This is the front half of a cover for a robot's shoulder, meeting its back half in the upright plane through the shoulder centre, and 300 are needed a year. From that centre, the cover turns round a fixed 88 mm cylinder that lies along the line to the torso from 115 to 160 mm and then tapers to 83 mm at 165 mm, and it surrounds a 98 mm barrel whose axis runs front to back and whose front end stands at 51 mm. It can be screwed to an M3 spacer that ends 45 mm from the torso line, 101.5 mm along it and 45° below the front, and to an M3 thread in the barrel's side, 27 mm in front and 28° below level on the side away from the torso; the arm's cheek, its back 45 mm in front of the parting, swings up past the top together with its domed shell, which has a radius of 53.8 mm round the barrel's axis and a rim 37 mm in front of the parting, and fingers and dust must stay out.

At 300 a year a soft mould pays, so I mould it in PC-ABS with 2 mm walls and 1.5° of draft on the sides.

The shell runs past the fixed cylinder to 164 mm and ends in a lip with an 89.2 mm opening, 0.6 mm larger all round than the cylinder. The drum's front opening clears the barrel by 0.3 mm. Where the cheek swings over, the front is hollowed to 36 mm before the parting, 9 mm behind the cheek's back and 1 mm behind the rim of its shell. The hollow's sides lean out by 1.5 to 14°, so it leaves the mould freely.

The spacer's screw stands at 45° to the pull. Its pocket therefore runs out toward the front, which saves a slide, and its hole is drilled afterwards. The sunk screw at the barrel clamps the drum's free end through two ribs.

Four ribs, 1.2 mm thick, reach 3 mm over the parting and hold the two halves flush.

The plain shell wouldn't keep dust out. The lip begins 2 mm past the cylinder's end, where the fixed part tapers, so over 1 mm would stay open there, besides 0.3 mm round the barrel and 0.2 mm at the parting. I therefore have a felt strip, 5 mm wide and 4 mm thick, glued inside each half against the lip. The room there squeezes it to about 3 mm, and the 3 mm of its width that lie before the cylinder's end rub on the cylinder. Soft, neutral-curing silicone fills the other two gaps, where nothing moves, and is wiped flush so that the cheek's shell passes it; it has to be cut to open the cover.

CAD program (CadQuery, mm):

```python
"""Barrel shell A. The front half of a shell, or its mirror image."""

import cadquery as cq
import math

SCREW_CLEAR = 3.4
LARGE_D = 88
LARGE_BARREL = LARGE_D + 10
NECK_WALL = 5
SHOULDER_NECK_R = 50 / 2 + NECK_WALL
WALL = 2
PARTING = 0.1
SIDE_DRAFT = 1.5
END_DRAFT = 0.7
SHUT_OFF = 3
COVE, CREASE = WALL / 2, 15  # the radius inside, where two walls meet at more than so many degrees
POCKET_D = 6.4
BOSS_WALL = 1.5
BOSS_FLOOR = 1.7
SUNK_D = 6.8
SHELL_DRILL = 3.8
RIB_T, TAB_W, TAB_L, TAB_PLAY, TAB_STAGGER = 1.2, 3, 3, 0.15, 2  # staggered ribs reach over each parting and hold the halves flush
BARREL_END, DRUM_R, DRUM_HALF = 164, 54, 36  # a felt strip, 5 x 4, is glued inside against the end's lip and rubs on the fixed cylinder
BARREL_ROWS = [(0, -54, 54, 44, 54, 5, 2), (16, -51.8, 52.5, 45, 52, 10, 2), (34, -49.5, 52.5, 47.5, 51, 26, 2), (52, -48, 52, 50, 50, 45, 2),
               (72, -48, 51.5, 51, 49.5, 51, 2), (100, -51, 51.5, 51.5, 51.2, 51.5, 2), (128, -51.5, 51, 51.5, 51.2, 51.5, 2), (BARREL_END, -49, 49, 49, 49, 49, 2)]
RELIEF = [(-12, -19), (67, -19), (69, 10), (58, 60), (-12, 60)]  # where the shoulder's cheek swings over the barrel
RELIEF_R, RELIEF_DRAFT, RELIEF_BLEND = 11, 14, 12  # behind the cheek its wall blends into the one round the dome
DRUM_SCREW_Y, DRUM_SCREW_ANGLE, DRUM_RIBS = 27, 208, 2.9  # the screw that clamps the drum's free end through two ribs
BARREL_SCREW = (101.5, 45, SHOULDER_NECK_R, 15)
TAB_STATIONS = (84, 128)


def polar(r, angle):
    return r * math.cos(math.radians(angle)), r * math.sin(math.radians(angle))


def slope(degrees):
    return math.tan(math.radians(degrees))


ALONG_X = cq.Location((0, 0, 0), (0, 1, 0), 90)  # lays a body that is lofted along z onto the shoulder's axis


def section(station, x0, x1, depth, rx, ry, n, lean, tilt=0, back=3):
    """The front half of a shell's outline, run on past the parting by back. For draft its sides lean in, and its plane tilts."""
    rx, ry = min(rx, (x1 - x0) / 2), min(ry, depth)
    corner = [(math.cos(t) ** (2 / n), math.sin(t) ** (2 / n)) for t in (k * math.pi / 120 for k in range(60))] + [(0, 1)]
    fine = [(x0, back), *((x0 + rx - rx * c, ry - depth - ry * s) for c, s in corner), *((x1 - rx + rx * c, ry - depth - ry * s) for c, s in corner[::-1]), (x1, back)]
    fine = [cq.Vector(x + lean * y * (2 * x - x0 - x1) / (x1 - x0), y, station + tilt * y) for x, y in fine]
    run = [0]
    for k, (a, b) in enumerate(zip(fine, fine[1:])):
        run.append(run[-1] + (b - a).Length + (0.3 if 0 < k < len(fine) - 2 and k != len(corner) else 0))
    points = [fine[0]]
    for k in range(1, 24):
        s = run[-1] * k / 24
        i = max(j for j, r in enumerate(run) if r <= s)
        points.append(fine[i] + (fine[i + 1] - fine[i]) * ((s - run[i]) / (run[i + 1] - run[i])))
    points.append(fine[-1])
    return cq.Wire.assembleEdges([cq.Edge.makeSpline(points, parameters=list(range(25))), cq.Edge.makeLine(fine[-1], fine[0])])


def even(rows):
    """Rows at even steps, on curves through the given ones that never overshoot them."""
    steps = [math.hypot(b[0] - a[0], max(abs(v - u) for u, v in zip(a[1:4], b[1:4]))) for a, b in zip(rows, rows[1:])]
    rates = [[(v - u) / h for u, v in zip(a, b)] for a, b, h in zip(rows, rows[1:], steps)]
    slopes = [rates[0], *([2 * p * q / (p + q) if p * q > 0 else 0 for p, q in zip(a, b)] for a, b in zip(rates, rates[1:])), rates[-1]]
    out, count = [], max(round(sum(steps) / 7), 16)
    for i in range(count):
        s, k = i * sum(steps) / (count - 1), 0
        while k < len(steps) - 1 and s > steps[k]:
            s, k = s - steps[k], k + 1
        t, h = s / steps[k], steps[k]
        out.append([(1 + 2 * t) * (1 - t) ** 2 * a + t * (1 - t) ** 2 * h * p + t * t * (3 - 2 * t) * b + t * t * (t - 1) * h * q
                    for a, b, p, q in zip(rows[k], rows[k + 1], slopes[k], slopes[k + 1])])
    return out


def domed(row):
    """Rows that close an end as if its section were swung about the y axis."""
    _, x0, x1, depth, rx, ry, n = row
    out = []
    for angle in range(84, 0, -6):
        across, up = polar(1, angle)
        cap = ry * (1 - max((up * x1 - x1 + rx) / rx, 0) ** n) ** (1 / n)
        out.append((-up * x1, x0 * across, x1 * across, depth - ry + cap, rx * across, cap, n))
    return out


def skin(rows, wall=0):
    """The front half of the domed body, laid along x; with wall, the room in it, which stops short of the open end by wall."""
    rows = even([*rows[:-1], (rows[-1][0] - wall, *rows[-1][1:])])
    inner = []
    for k, (station, x0, x1, depth, rx, ry, n) in enumerate(rows):
        a, b = rows[max(k - 1, 0)], rows[min(k + 1, len(rows) - 1)]
        inset = [wall * math.hypot(1, (b[i] - a[i]) / (b[0] - a[0])) for i in (1, 2, 3)]
        inner.append((station, x0 + inset[0], x1 - inset[1], depth - inset[2], max(rx - wall, 1.5), max(ry - wall, 1.5), n))
    inner = even(domed(inner[0]) + inner)
    first, last, widest = inner[0][0], inner[-1][0], max(row[2] - row[1] for row in inner)
    wires = [section(*row, slope(SIDE_DRAFT) * (row[2] - row[1]) / widest, slope(END_DRAFT) * (2 * row[0] - first - last) / abs(last - first)) for row in inner]
    return cq.Solid.makeLoft(wires).moved(ALONG_X)


def coved(room):
    """A shell's room with its creases rounded. The edges of its back stay square."""
    solid = room.solids().val()
    faces = solid.Faces()
    square = max(faces, key=lambda face: face.Center().y).Edges()

    def among(edge, edges):
        return any(edge.isSame(other) for other in edges)

    def bend(edge):
        normals = [face.normalAt(edge.positionAt(0.5)) for face in faces if among(edge, face.Edges())]
        return math.degrees(normals[0].getAngle(normals[-1]))

    creases = [edge for edge in solid.Edges() if not among(edge, square) and bend(edge) > CREASE]
    return cq.Workplane(obj=solid.fillet(COVE, creases))


def radial(station, angle, r):
    """The plane r from the x axis whose normal points outward, angle degrees from the front toward -z."""
    c, s = polar(1, angle)
    return cq.Plane(origin=(station, -r * c, -r * s), xDir=(0, s, -c), normal=(0, -c, -s))


def wedge(at, width, height, length, draft):
    """A block that rises from a workplane, its sides leaning in by draft."""
    lean = length * slope(draft)
    return at.rect(width, height).workplane(offset=length).rect(width - 2 * lean, height - 2 * lean).loft(ruled=True)


def cone(d, depth, length):
    """A cone round the drum's axis that starts at some depth before the parting and widens toward the front."""
    solid = cq.Solid.makeCone(d / 2, d / 2 + length * slope(SIDE_DRAFT), length)
    return solid.moved(cq.Plane.named("XZ", (0, -depth, 0)).location)


def pocket(at, angle, wall=0):
    """The hollow for a screw's head, open toward the front so that the mould can leave it; with wall, the boss round it."""
    d, height = POCKET_D + 2 * wall, 18
    d_end = d + 2 * height * slope(2.2)
    run, run_end = 0.4, 0.4 + height * slope(angle + 1)
    return (
        cq.Workplane(at)
        .workplane(offset=-BOSS_FLOOR if wall else 0)
        .pushPoints([(-run / 2, 0)])
        .slot2D(run + d, d)
        .workplane(offset=height)
        .pushPoints([(-run_end / 2, 0)])
        .slot2D(run_end + d_end, d_end)
        .loft(ruled=True)
    )


def reach(shape, start, way):
    """How far from start, which lies inside, the surface of a shape is."""
    line = cq.Edge.makeLine(start, start + way * 100)
    return max((vertex.Center() - start).dot(way) for vertex in line.intersect(shape).Vertices())


def relief(grow):
    """The hollow in the barrel where the shoulder's cheek swings; its sides lean out, and meet its floor in a radius."""
    wires = []
    for y, out in ((grow - DRUM_HALF, grow), (grow - DRUM_HALF - 24, grow + 24 * slope(RELIEF_DRAFT))):
        outline = cq.Wire.makePolygon([cq.Vector(*point) for point in RELIEF], close=True)
        outline = outline.fillet2D(RELIEF_R, outline.Vertices())
        if out:
            outline = outline.offset2D(out)[0]
        wires.append(outline.moved(cq.Plane.named("XZ", (0, y, 0)).location))
    return (
        cq.Workplane(obj=cq.Solid.makeLoft(wires, True))
        .union(cone(2 * (DRUM_R + 0.6 + grow), DRUM_HALF - grow, 40))
        .faces("%CONE").edges()
        .filter(lambda edge: edge.geomType() != "LINE" and edge.BoundingBox().ylen > 1)
        .fillet(RELIEF_BLEND - grow)
        .faces(">Y").edges()
        .fillet(COVE + grow)
    )


# Covers the fixed cylinder, and as a drum the barrel. It is lofted along z and laid over onto x.
rows = [(x, -z1, -z0, *rest) for x, z0, z1, *rest in BARREL_ROWS]
body = skin(rows)
station, angle, r, spacer = BARREL_SCREW
seat = radial(station, angle, r + spacer + BOSS_FLOOR)  # where the screw's head bears

# the outside, which the cavity forms
outside = (
    cq.Workplane(obj=body)
    .cut(relief(0))
    .cut(cone(LARGE_BARREL + 0.6, DRUM_HALF - 3, 10))
    .cut(pocket(seat, angle))
)

# the inside, which the core forms
inside = coved(cq.Workplane(obj=skin(rows, WALL)).cut(relief(WALL)))
for side in (1, -1):
    x, z = polar(1, DRUM_SCREW_ANGLE + side * DRUM_RIBS)
    rib_r = LARGE_BARREL / 2 + 1.95
    root = cq.Plane(origin=(rib_r * x, 1 - DRUM_HALF, rib_r * z), xDir=(x, 0, z), normal=(0, 1, 0))
    inside = inside.cut(wedge(cq.Workplane(root), 4, 1.3, 14, END_DRAFT))
inside = inside.cut(pocket(seat, angle, BOSS_WALL))
inside = inside.union(cq.Solid.makeCylinder((LARGE_D + 1.2) / 2, 20, cq.Vector(BARREL_END - 4, 0, 0), cq.Vector(1, 0, 0)))

# The inside with its locating ribs, and their tabs past the parting. Those of the two halves lie side by side.
tabs = []
for station in TAB_STATIONS:
    for side in (1, -1):
        x = station - side * TAB_STAGGER
        z = reach(inside.val(), cq.Vector(x, -PARTING, 0), cq.Vector(0, 0, side)) - TAB_PLAY
        inside = inside.cut(wedge(cq.Workplane("XZ", origin=(x, -PARTING, side * z)), RIB_T, 2 * TAB_W, 45, -END_DRAFT))
        tabs.append(wedge(cq.Workplane("ZX", origin=(x, -PARTING, side * (z - TAB_W / 2))), TAB_W, RIB_T, TAB_L, SHUT_OFF))

behind = cq.Workplane("XZ", origin=(0, -PARTING, 0)).rect(500, 500).extrude(-10)
shell = outside.cut(inside).cut(behind)
for tab in tabs:
    shell = shell.union(tab)

x, z = polar(1, DRUM_SCREW_ANGLE)
way = cq.Vector(x, 0, z)
axis = cq.Vector(0, -DRUM_SCREW_Y, 0)
sunk = axis + way * reach(body, axis, way)
for at, out in ((seat.origin, seat.zDir), (sunk, way)):
    shell = shell.cut(cq.Solid.makeCylinder(SCREW_CLEAR / 2, SHELL_DRILL, at + out * 0.2, out * -1))
sink_r = (SUNK_D + 1) / 2
shell = shell.cut(cq.Solid.makeCone(sink_r, sink_r - 2.5, 2.5, sunk + way * 0.5, way * -1))

result = shell
```
